Two hinged metal levers close a shielded network jack round its cable, and this one also houses a sprung saddle that grips the braid and earths it; 500,000 are needed a year. With the lever shut, x runs from the jack's axis toward the lever's back, depth from the jack's front and z from mid-width: it turns in two 1.8 mm seats at x 7.75, depth 15, |z| 6.35 to 7.25, and pushes with 40 N on a wire cap whose back is at depth 26.6. It clicks onto the other lever's two lugs (x -6.25 to -4.75, |z| 6.25 to 7.0, up to depth 32.65) at least ten times, and guides the saddle's plate (9.4 mm wide, depth 27.25 to 27.9) from x 1.3 through 3.3 mm, against two springs of 3.3 mm outside and 2.6 mm inside diameter, centred at depth 29.65, z ±1.9, with their floor at x 8.3. Once shut, it rests on the jack's pads (rear face at depth 15.1, |x| up to 2.4, |z| 7.25 to 8.1) and laps into a rebate along the other lever's seam (x -0.5 to 0, |z| up to 7.85, depth 15.1 to 28.9). The saddle's half collar, 6.1 mm in outside radius about x -4.2 and 8.2 mm wide, slides with the plate.

The lever must conduct, carry 40 N and hold many small features, so it is a nickel-plated zinc die casting. Stubs of 1.6 mm turn in the 1.8 mm seats. Cam faces at depth 26.65 meet the cap's back.

Each arm has an eye of 2.0 x 1.15 mm for a lug. A groove under the arm's tip leads the lug in, past a pawl that stands 0.3 mm in its way. Zinc bends little, so the pawl is low, and a 0.6 mm slit frees each arm from the saddle's housing. The 0.7 mm side plate can then flex. One slide from behind forms both eyes.

The saddle's plate runs in two grooves 0.75 mm wide. Their mouths are left open for assembly and then staked shut at x 1.3. Tapered pegs, 2.3 mm at the base, centre the springs. Three shallow lines across the back give the fingers grip.

The part in FreeCAD (millimetres):

```python
"""Hook wing, drawn shut; depth runs along -y. The grooves' mouths are drawn staked: the die is cut to staked = False, which leaves them open."""

import FreeCAD as App
import Part
from FreeCAD import Vector
from math import radians, tan

DRAFT = 0.5
LEAN = tan(radians(DRAFT))
PLAY, EDGE_R = 0.05, 0.25
FIT = 0.1
HALF = 8.1  # half the width over wings and pads
SHOULDER = 15.1  # where each shut wing lands on the pads
PIVOT_X = 7.75
PIVOT_DEPTH = 15
STUB_D = 1.6
STUB_Z = 6.45
BACK, BACK_WALL, PLATE, LAP, LAP_THICK = 10, 0.8, 0.7, 0.5, 0.25
WING_FRONT = [(0, SHOULDER + 0.02), (2.6, SHOULDER), (3.6, 13.55), (8.4, 13.5, 1), (BACK, 15.3, 1.5)]
BACK_FROM, CAM_X, LAP_DEPTHS = 19.3, 0.7, (16, 26)
COLLAR_R = 5.3
HOOK_REAR, HOUSING_Z, ARCH_Z = 33.4, 5.2, 4.2
CORNER, RIB_END = (26.6, 30.2), 6.8
ARM_Z, ARM_FACE, ARM_TIP, ARM_TIP_R, ARM_TAPER = 5.3, 31.4, -8, 0.8, 4
SLIT = 0.6  # it is cut right through
EYE_X, EYE_Z = (-6.4, -4.4), (5.9, 7.05)
PAWL = 0.3
HOOK_SIDE = [(BACK, 28.6, 1.5), (8.2, 30.8, 1), (5, 31.3), (1, HOOK_REAR), (ARM_TIP, HOOK_REAR - PLAY), (ARM_TIP, ARM_FACE + 0.9),
             (EYE_X[0] - 0.4, ARM_FACE + PLAY), (-1.5, ARM_FACE), (0, 29.5)]
HOUSING = [(BACK, 30.8), (7, HOOK_REAR - 0.1), (CAM_X, HOOK_REAR)]
TONGUE = [(LAP, 0), (LAP, LAP_THICK), (-LAP / 3, LAP_THICK), (FIT - LAP, LAP_THICK - FIT), (FIT - LAP, 0)]
GRIPS, GRIP_Z, GRIP_DEEP = (22.2, 24, 25.8), 6.7, 0.15
SADDLE_X = -4.2
SADDLE_WALL = 0.8
LENGTH = 37.5
TRAVEL = 3.3
GUIDE_DEPTHS, GUIDE_Z, GUIDE_LIP_X, STAKE_X = (27.25, 27.9), 4.7, 3.6, 1.3  # the saddle's plate runs in two grooves, whose mouths are staked shut
SPRING_D = 3.3
SPRING_DEPTH, SPRING_Z, SPRING_FLOOR, PEG_D, PEG_HIGH = 29.65, 1.9, 8.3, 2.3, 1
POCKET_END = SPRING_DEPTH + SPRING_D / 2 + FIT
LUG_TOP = 32.65
LUG_SLACK = 0.15
CAP_BACK = 26.3
BAND_HIGH = 0.3
CAP_PRESS = CAP_BACK + BAND_HIGH + PLAY
CAM = [(9.4, CAP_PRESS - 1.4), (7.2, CAP_PRESS), (4, CAP_PRESS + PLAY, 8), (CAM_X, CAP_PRESS + 0.65, 0.3)]  # the wings' faces that bear on the cap
BOTH = (1, -1)


def end_view(outline, depths):
    """Extrudes an outline in x and z from the first depth to the second."""
    points = [Vector(x, -depths[0], z) for x, z in outline]
    return Part.Face(Part.makePolygon(points + points[:1])).extrude(Vector(0, depths[0] - depths[1], 0))


def along(xs, zs, depths):
    """Extrudes a rectangle from the first depth to the second."""
    return Part.makeBox(xs[1] - xs[0], depths[1] - depths[0], zs[1] - zs[0], Vector(xs[0], -depths[1], zs[0]))


def across(outline, zs):
    """Extrudes an outline in x and depth from the first z to the second. A corner's third number is its radius."""
    points = [Vector(corner[0], -corner[1], zs[0]) for corner in outline]
    body = Part.Face(Part.makePolygon(points + points[:1])).extrude(Vector(0, 0, zs[1] - zs[0]))
    for x, depth, *radius in outline:
        if radius:
            middle = Vector(x, -depth, sum(zs) / 2)
            corner = min(body.Edges, key=lambda e: e.CenterOfMass.distanceToPoint(middle))
            body = body.makeFillet(radius[0], [corner])
    return body


def upright(zs, depths, xs, draft=DRAFT):
    """Carries a rectangle in z and depth from the first x to the second; it narrows by the draft."""
    narrowing = abs(xs[1] - xs[0]) * tan(radians(draft))
    (x1, in1), (x2, in2) = sorted([(xs[0], 0), (xs[1], narrowing)])
    # the wedge is made with depth along x, then turned
    wedge = Part.makeWedge(
        depths[0] + in1, x1, zs[0] + in1, zs[0] + in2, depths[0] + in2,
        depths[1] - in1, x2, zs[1] - in1, zs[1] - in2, depths[1] - in2,
    )
    return wedge.rotated(Vector(0, 0, 0), Vector(0, 0, 1), -90)


def span(half, middle=0):
    return middle - half, middle + half


def edges_along_y(body):
    return [e for e in body.Edges if isinstance(e.Curve, Part.Line) and abs(e.Curve.Direction.y) > 0.9999]


def wing_width(half):
    """A wing's width: half at the seam, drawn in toward its back and along its arms."""
    back, tip = half - (BACK + 1) * LEAN, half - BACK * tan(radians(ARM_TAPER))
    return end_view(
        [(0, half), (-BACK, tip), (-BACK, -tip), (0, -half), (BACK + 1, -back), (BACK + 1, back)],
        (0, LENGTH),
    )


def wing_shell(side, room_end):
    """Two side plates with their pivot stubs, the back wall, and all that lies behind the room."""
    inside = BACK - BACK_WALL
    room = across(
        [(-1, 0), (BACK + 1, 0), (BACK + 1, BACK_FROM), (inside, BACK_FROM), (inside, room_end - 1.5), (inside - 1.3, room_end - 0.1), (-1, room_end)],
        span(HALF),
    ).common(wing_width(HALF - PLATE))
    room = room.makeFillet(EDGE_R + PLAY, [e for e in edges_along_y(room) if abs(e.CenterOfMass.x - inside) < PLAY])

    shell = across(WING_FRONT + side, span(HALF)).common(wing_width(HALF))
    shell = shell.makeChamfer(EDGE_R / 2, [e for e in edges_along_y(shell) if e.CenterOfMass.x > inside])
    shell = shell.cut(room)
    for k in BOTH:
        stub = Part.makeCylinder(STUB_D / 2, 1, Vector(PIVOT_X, -PIVOT_DEPTH, k * (STUB_Z + 0.5) - 0.5))
        shell = shell.fuse(stub)
    return shell


def peg(x, z, way):
    """It centres the end of one of the saddle's springs."""
    return Part.makeCone(
        PEG_D / 2,
        PEG_D / 2 - PEG_HIGH * tan(radians(10 * DRAFT)),
        PEG_HIGH,
        Vector(x, -SPRING_DEPTH, z),
        Vector(way, 0, 0),
    )


def arm_tip():
    """What is taken off the upper arm: its eye, the lug's groove beside the pawl, and the corners of its tip."""
    crest, outer = EYE_Z[1] - PLAY - PAWL, HALF + (ARM_TIP + ARM_TIP_R) * tan(radians(ARM_TAPER))
    depths = (CORNER[1], LENGTH)
    rounded = along((ARM_TIP, ARM_TIP + 3), span((outer - ARM_Z + FIT) / 2, (ARM_Z + outer) / 2), depths)
    rounded = rounded.makeFillet(ARM_TIP_R, edges_along_y(rounded))
    groove = end_view(
        [(ARM_TIP, EYE_Z[0] - PLAY), (EYE_X[0], EYE_Z[0]), (EYE_X[0], crest), (EYE_X[0] - 0.3, crest), (ARM_TIP, EYE_Z[1] + FIT)],
        (CORNER[1], LUG_TOP + LUG_SLACK),
    )
    return (
        along((ARM_TIP - 1, ARM_TIP + ARM_TIP_R), (ARM_Z, HALF), depths)
        .cut(rounded)
        .fuse(along(EYE_X, EYE_Z, depths))
        .fuse(groove)
    )


staked = True

plate, inside = HALF - PLATE, BACK - BACK_WALL

# the arch
arch = Part.makeCylinder(
    COLLAR_R + SADDLE_WALL,
    LENGTH - SPRING_DEPTH,
    Vector(SADDLE_X + TRAVEL + FIT, -SPRING_DEPTH, 0),
    Vector(0, -1, 0),
).common(upright(span(ARCH_Z), (SPRING_DEPTH, LENGTH), (SPRING_FLOOR, 0), -DRAFT))

housing = (
    across(CAM + HOUSING[::-1] + [(BACK, CAM[0][1])], span(HOUSING_Z))
    .common(upright(span(HOUSING_Z), (BACK_FROM, LENGTH), (CAM_X, BACK), DRAFT))
    .cut(upright(span(ARCH_Z), (BACK_FROM, GUIDE_DEPTHS[1] + PLAY), (inside, 0), -DRAFT))
    .cut(upright(span(ARCH_Z), (BACK_FROM, POCKET_END), (SPRING_FLOOR, 0), -DRAFT))
    .cut(along((STAKE_X if staked else 0, inside), span(GUIDE_Z + FIT), (GUIDE_DEPTHS[0] - PLAY, GUIDE_DEPTHS[1] + PLAY)))
    .cut(along((0, GUIDE_LIP_X), span(GUIDE_Z + FIT), (BACK_FROM, GUIDE_DEPTHS[0] + PLAY)))
    .cut(arch)
)
for k in BOTH:
    housing = housing.fuse(peg(SPRING_FLOOR, k * SPRING_Z, -1))

wing = wing_shell(HOOK_SIDE, CORNER[1])
wing = wing.cut(upright(span(ARM_Z), (CORNER[0], LENGTH), (CAM_X, -BACK), -DRAFT))  # between the arms
for k in BOTH:
    wing = wing.fuse(
        across(CAM[1:] + [(CAM_X, CAP_PRESS + 1.35), (CAM[1][0], CAP_PRESS + 1.45)], (k * HOUSING_Z, k * (plate + 0.1)))
    )
wing = (
    wing.cut(upright(span(HOUSING_Z + SLIT), (CORNER[0], LENGTH), (CAM_X - SLIT, BACK), -DRAFT))
    .cut(upright(span(plate - RIB_END * LEAN), (CORNER[0], LENGTH), (RIB_END, BACK), -DRAFT))
    .cut(arm_tip())
    .cut(arm_tip().mirror(Vector(0, 0, 0), Vector(0, 0, 1)))
    .fuse(housing)
)
for k in BOTH:
    # a tongue with a lead-in shuts the seam
    tongue = end_view([(x, k * (plate + z)) for x, z in TONGUE], LAP_DEPTHS)
    wing = wing.fuse(tongue)
for depth in GRIPS:
    wing = wing.cut(
        across([(BACK, depth - GRIP_DEEP), (BACK - GRIP_DEEP, depth), (BACK, depth + GRIP_DEEP)], span(GRIP_Z))
    )

result = wing.removeSplitter()
Part.show(result)
```
